An aeroplane's fin has a straight leading-edge stick, 224 mm long between its end joints, ahead of a square carbon spar. Shrunk film on both faces pulls the stick toward the spar and would bow it. The gap between them is 10 mm at the lower end and widens steadily to 25 mm at the top. Spar and stick are both 5 mm thick across the fin, and the film must lie flat over everything. Weight this far aft upsets the balance. Three aircraft a year are built, with two fins each.

One short strut is enough to break up the stick's free length. I set it 130 mm up from the lower joint, which leaves free lengths of 130 and 94 mm. The gap there is 18.6 mm, and that is the strut's length.

It stands square to the spar, so the film's pull goes straight down it. Its front end is bevelled by nearly 4°, because the stick and the spar are not parallel, and so the glue joint closes over its whole face. It is laser-cut from 5 mm cedar to lie flush with spar and stick. It is 4 mm wide, which is stocky for so short a strut, and weighs a fraction of a gram.

CAD program (FreeCAD, mm):

```python
"""Fin rib. Square to the spar, it props the leading edge against the film's pull

The origin is on the spar's centre line, with X up the spar and Y toward the leading edge.
FIN_RIB_AT counts along the spar from its foot. The stick's lower joint lies square across from 152 on that count: so 282 here is 130 up from that joint.
"""

import FreeCAD as App
import Part
from FreeCAD import Vector

FRAME = 5
STAB_Z = 328
FIN_EDGE = ((596, 143), (660, 153), (690, 161), (858, 316), (906, STAB_Z))
SPAR_FOOT = (582, 52)
SPAR_RAKE = 39
FIN_NOSE = 4
FIN_RIB_AT = 282


def clip(polygon, p, q, margin):
    """What lies left of the line from p to q, by the margin."""
    d = (q - p).normalize()
    gap = [d.cross(v - p).z - margin for v in polygon]
    out = []
    for i, v in enumerate(polygon):
        if gap[i - 1] * gap[i] < 0:
            out.append(polygon[i - 1] + (v - polygon[i - 1]) * (gap[i - 1] / (gap[i - 1] - gap[i])))
        if gap[i] >= 0:
            out.append(v)
    return out


def box_points(x0, x1, y0, y1):
    return [Vector(x0, y0, 0), Vector(x1, y0, 0), Vector(x1, y1, 0), Vector(x0, y1, 0)]


ALONG_SPAR = App.Placement(Vector(*SPAR_FOOT, 0), App.Rotation(Vector(0, 0, 1), SPAR_RAKE))  # in the side view

edge = [ALONG_SPAR.inverse().multVec(Vector(*p, 0)) - Vector(FIN_RIB_AT, 0, 0) for p in FIN_EDGE[3:1:-1]]
points = clip(box_points(-FIN_NOSE / 2, FIN_NOSE / 2, FRAME / 2, FIN_RIB_AT), *edge, FIN_NOSE)
rib = Part.Face(Part.makePolygon(points + points[:1])).extrude(Vector(0, 0, FRAME))

result = rib
Part.show(result)
```
